Design the floor of a free-standing power cabinet: it ties the uprights to the base and closes the cabinet underneath. Datum: x from the centre, y back from the door faces, z from the floor.

- It rests at z = 147.6 on three cross tubes, 44.45 square and 1,200 long, at y = 48, 485 and 892. Skids below them top out at z = 103.1 and reach x = ±609.5. The base must look closed from outside.
- Welded on top, at z = 151: corner posts 50 square at x = ±582, y = 51 and 911; uprights at y = 485, x = 0 and ±592. They bring down about 8 kN.
- The skins above reach x = ±609 and y = 938.
- A cable gland plate, 240 x 280, lies at x = 205, y = 320. Its M4 screws are on 220 x 260.
- Cooling air comes up from a raised floor between x = -406 and -102: at least 0.04 m² open, and no gap a 12 mm finger can enter.

300 a year, indoors.

The posts stand almost over the cross tubes, so the sheet mainly ties them together and needs enough thickness to weld to. I use 3.42 mm S235, which also fills the height from 147.6 to 151.

It is a laser-cut pan, 1,219 x 940, with 46 mm flanges folded down. They hide the cross tubes and stop 1.9 mm above the skids. The bends have an inside radius of one thickness, and the corners are relieved so that all four sides fold on a brake without special tools.

The cable opening is 200 x 240, so the gland plate laps it by 20 mm all round. Four 5.4 mm holes take M4 clinch nuts, since the underside is hard to reach later.

Air enters through 32 slots of 150 x 10 mm, which is 0.048 m². The 10 mm width keeps fingers out. The sill is powder coated after welding.

The model, in CadQuery:

```python
"""Sill. The origin is the middle of its top face, which lies at x = 0, y = 470, z = 151 from the cabinet's datum."""

import cadquery as cq

WIDTH = 1219
DEPTH = 940  # back from the door faces
PLATE = 3.42
CORNER_GAP = 0.5  # between the flanges of a pan
CLINCH_HOLE = {4: 5.4, 5: 6.4}
SIDES = (-1, 1)
BAND = 46
SKID_W = 203
SKID_X = (WIDTH - SKID_W) / 2
POCKET_X = SKID_X / 2
GLAND = (200, 240)
GLAND_SCREWS = (220, 260)
FLOOR_GLAND = (205, 320)
VENT = ((150, 10), (162, 20))
FLOOR_VENTS = [((-POCKET_X, -200), (2, 16))]  # they draw from a raised floor


def channel(width, depth, t, length, plane):
    """A folded channel that hangs from z = 0, by its outside sizes."""
    x = width / 2
    return (
        cq.Workplane(plane)
        .moveTo(-x, -depth)
        .lineTo(-x, -2 * t)
        .tangentArcPoint((2 * t, 2 * t))
        .lineTo(x - 2 * t, 0)
        .tangentArcPoint((2 * t, -2 * t))
        .lineTo(x, -depth)
        .lineTo(x - t, -depth)
        .lineTo(x - t, -2 * t)
        .tangentArcPoint((-t, t))
        .lineTo(-x + 2 * t, -t)
        .tangentArcPoint((-t, -t))
        .lineTo(-x + t, -depth)
        .close()
        .extrude(length / 2, both=True)
    )


def pan(width, height, depth, t):
    """A face on z = 0 with four flanges folded down; those along x close the corners."""
    reach = height / 2 - t - CORNER_GAP
    flanges = cq.Workplane("XY", origin=(0, 0, -depth))
    along_x = flanges.pushPoints([(0, s * (height - t) / 2) for s in SIDES]).box(
        width, t, depth - 3 * t, centered=(True, True, False)
    )
    along_y = flanges.pushPoints([(s * (width - t) / 2, 0) for s in SIDES]).box(
        t, 2 * reach, depth - 3 * t, centered=(True, True, False)
    )
    return (
        channel(width, depth, t, height - 4 * t, "XZ")
        .union(channel(height, depth, t, width - 4 * t, "YZ"))
        .union(along_x)
        .union(along_y)
    )


def vents(body, fields, slot, pitch):
    for middle, count in fields:
        slots = cq.Workplane("XY").center(*middle).rarray(*pitch, *count).rect(*slot).extrude(-PLATE)
        body = body.cut(slots)
    return body


def gland_openings(body, *places):
    for x, y in places:
        plane = cq.Workplane("XY", origin=(x, y - DEPTH / 2, 0))
        opening = plane.rect(*GLAND).extrude(-PLATE)
        screws = plane.rarray(*GLAND_SCREWS, 2, 2).circle(CLINCH_HOLE[4] / 2).extrude(-PLATE)
        body = body.cut(opening).cut(screws)
    return body


sill = pan(WIDTH, DEPTH, BAND, PLATE)
sill = gland_openings(sill, FLOOR_GLAND)
sill = vents(sill, FLOOR_VENTS, *VENT)

result = sill
```
